Beneath the top of a motor's welded steel shroud we need a stiff cross-member, where a lifting eye clamps the shroud to the motor. Measure across from the shroud's middle.

The top is 1.5 mm sheet: a separate plate out to 60 mm on each side, then the shroud itself out to 86, all with one level underside. The eye's M8 shank comes down 42 mm off the middle into a cast lug on the motor, 22 mm wide. The lug's top lies 7.5 mm below the sheet and can be milled lower to suit. The hoist's 1,100 N goes through the eye into the lug; this part takes the clamping force and steadies the fan end of the shroud.

It must also accept the shroud's M4 earth screw from below, 20 mm off the middle on the eye's side. Quantity: 1,500 a year.

Thin sheet would dish under the eye and let the fan end shake. A solid bar of S355, about 8 mm thick, spreads the clamping force and fills the space down to the lug, whose seat is milled to match.

The bar is 170 x 25 mm. It passes under the separate plate and overlaps the shroud's own top by 25 mm at each end, so welding it to both ties them together. S355 welds well to the shroud's steel.

The outline and the eye's hole are laser-cut. That hole is 10 mm, so the M8 shank finds its thread in the lug despite the weldment's tolerances.

The earth screw gets an M4 thread straight through the bar. Eight millimetres is twice the screw's diameter, so no nut is needed. Its contact area is masked when the shroud is painted.

CAD program (FreeCAD, mm):

```python
"""Lifting bar. Welded across the shroud, under the top plate"""

import FreeCAD as App
import Part
from FreeCAD import Vector

EYE_Y = -42
EYE_HOLE = 10
LIFTING_BAR, SHROUD_EARTH_Y = (25, 170, 7.94), -20  # the eye clamps it on the lug, so that it steadies the fan chamber; it carries the earth screw
SMALL_LUG = (4, 8, 0.8, 4.5)


def lifting_bar_blank():
    width, length, thickness = LIFTING_BAR
    blank = Part.makeBox(width, length, thickness, Vector(-width / 2, -length / 2, 0))
    corners = [e for e in blank.Edges if abs(e.Vertexes[0].Z - e.Vertexes[1].Z) > thickness / 2]
    blank = blank.makeFillet(3, corners)
    eye = Part.makeCylinder(EYE_HOLE / 2, thickness, Vector(0, EYE_Y, 0))
    return blank.cut(eye)


earth_hole = Part.makeCylinder(SMALL_LUG[0] / 2, LIFTING_BAR[2], Vector(0, SHROUD_EARTH_Y, 0))
bar = lifting_bar_blank().cut(earth_hole)

result = bar
Part.show(result)
```
